- Valve body of a laboratory cold tap, 6 bar: joins supply tube, valve and hose nozzle.
- Datum: the crossing of the horizontal tube axis and the vertical nozzle axis.
- Tube: 18 outside, ends 14 from the datum; permanent joint.
- Nozzle: M12x1, enters 7.3 from below; its 17 mm washer seals 27 below the datum. Bore 4.
- Valve axis: starts 2 towards the tube and 13 below the datum, and leans 35° from vertical, away from the tube. Along it:
  - at 38, a copper ring 18 x 22 under a bonnet, M18x1.5, which enters 11;
  - at 23.6, when shut, the spindle's 11.9 mm end face. It carries a rubber washer 8 x 3, to be squeezed 0.4, on a pin with a 4 mm head that projects 4.6. Lift 2.5.
- A forced knob must not crush the washer.
- Wiped with bleach and ethanol.
- 600 a year.

Three ports at three angles would waste much bar, so the body is investment cast in CC754S brass and only its faces and bores are machined.

- **Seat:** 5 mm bore, 17 mm below the bonnet's face, which squeezes the washer by 0.4 mm. Supply comes from underneath, so 6 bar lifts the washer with only 0.6 x π/4 x 5² = 12 N. The pin's 4 mm head fits inside.
- **Pocket:** the seat lies 2.1 mm deep in a 10 mm pocket. A forced spindle lands on the rim after 0.5 mm more, with the washer squeezed by 30%.
- **Outlet passage:** 4 mm, like the nozzle's bore, and 6.2 mm off the valve axis. There it clears the 8 mm washer and stays within the 16.5 mm chamber.
- **Tube socket:** 18.1 mm, 12 mm deep, for silver braze. Its 1.95 mm wall sees 0.6 x 18.1 / (2 x 1.95) = 2.8 MPa.
- **Boss:** 23 mm, leaving 2.5 mm outside the M18 thread.

The bonnet's face and thread are cut in one set-up, so the copper ring seats square. Powder follows brazing.

The model, in build123d:

```python
"""Tap head."""

from math import radians, tan
from build123d import *

UP = (0, 0, 1)
DOWN = (0, 0, -1)
RIGHT = (1, 0, 0)
HIGH = (Align.CENTER, Align.CENTER, Align.MAX)
CUT = Mode.SUBTRACT
TUBE_D = 18
SOCKET = 12
HEAD_D, HEAD_ARM, HEAD_DROP, HEAD_BOSS, BOSS_D, LEAN = 22, 26, 27, 38, 23, 35
SEAT = 21
BORE = 5


def facing(point, way):
    """A place whose z points this way, with y upright."""
    return Plane(point, x_dir=RIGHT if way[2] else Vector(UP).cross(Vector(way)), z_dir=way).location


def inward(s):
    return (-s, 0, 0)


VALVE_IN_HEAD = Pos(-2, 0, -13) * Rot(0, LEAN, 0)


def turned(*outline):
    """A round piece from its half section of (radius, z)."""
    with BuildPart() as piece:
        with BuildSketch(Plane.XZ):
            Polygon(*outline, align=None)
        revolve(axis=Axis.Z)
    return piece.part


def drilled(place, d, depth, point=118):
    """A blind hole with the drill's point, from place along its -z."""
    add(place * turned((0, 0), (d / 2, 0), (d / 2, -depth), (0, -depth - d / 2 / tan(radians(point / 2)))), mode=CUT)


TUBE_SEAT = TUBE_D / 2 + 0.05
HEAD_INLET, HEAD_OUTLET = facing((-HEAD_ARM, 0, 0), inward(1)), facing((0, 0, -HEAD_DROP), DOWN)
HEAD_TOP = VALVE_IN_HEAD * Pos(0, 0, HEAD_BOSS)


def head_casting(stock=0):
    with BuildPart() as casting:
        Sphere(BOSS_D / 2 + 1)
        Box(30, BOSS_D + 0.4, 30, mode=Mode.INTERSECT)  # flats take the riser
        for port, length in ((HEAD_INLET, HEAD_ARM), (HEAD_OUTLET, HEAD_DROP)):
            with Locations(port):
                Cylinder(HEAD_D / 2, length, align=HIGH)
        with Locations(HEAD_TOP * Pos(0, 0, stock)):  # faced for the copper ring
            Cylinder(BOSS_D / 2, HEAD_BOSS - 6 + stock, align=HIGH)
    return casting.part


BONNET_D, CHAMBER, BONNET_TAP, NOZZLE_TAP = 18, 16.5, 12, 8
INLET_DEEP, THROAT_DEEP, OUTLET_DEEP = HEAD_ARM + 6.5, HEAD_BOSS - 14, NOZZLE_TAP + 3
POCKET_D, POCKET_DEEP = 10, 2.1  # round the seat; the spindle lands on its rim before the washer is crushed
PASSAGE_X, PASSAGE_D = 6.2, 4  # beside the seat, from the chamber down to the nozzle

with BuildPart() as head:
    add(head_casting())
    for port, d, depth in ((HEAD_INLET, 2 * TUBE_SEAT, SOCKET), (HEAD_TOP, CHAMBER, HEAD_BOSS - SEAT - POCKET_DEEP), (HEAD_TOP, POCKET_D, HEAD_BOSS - SEAT),
                           (HEAD_TOP, BONNET_D, BONNET_TAP), (HEAD_OUTLET, 12, NOZZLE_TAP)):
        drilled(port, d, depth, 180)  # tube socket, chamber, valve seat, M18x1.5 and M12x1
    for port, d, depth in ((HEAD_INLET, BORE, INLET_DEEP), (HEAD_TOP, BORE, THROAT_DEEP), (HEAD_TOP * Pos(PASSAGE_X, 0), PASSAGE_D, HEAD_BOSS), (HEAD_OUTLET, 11, OUTLET_DEEP)):
        drilled(port, d, depth)

result = head.part
```
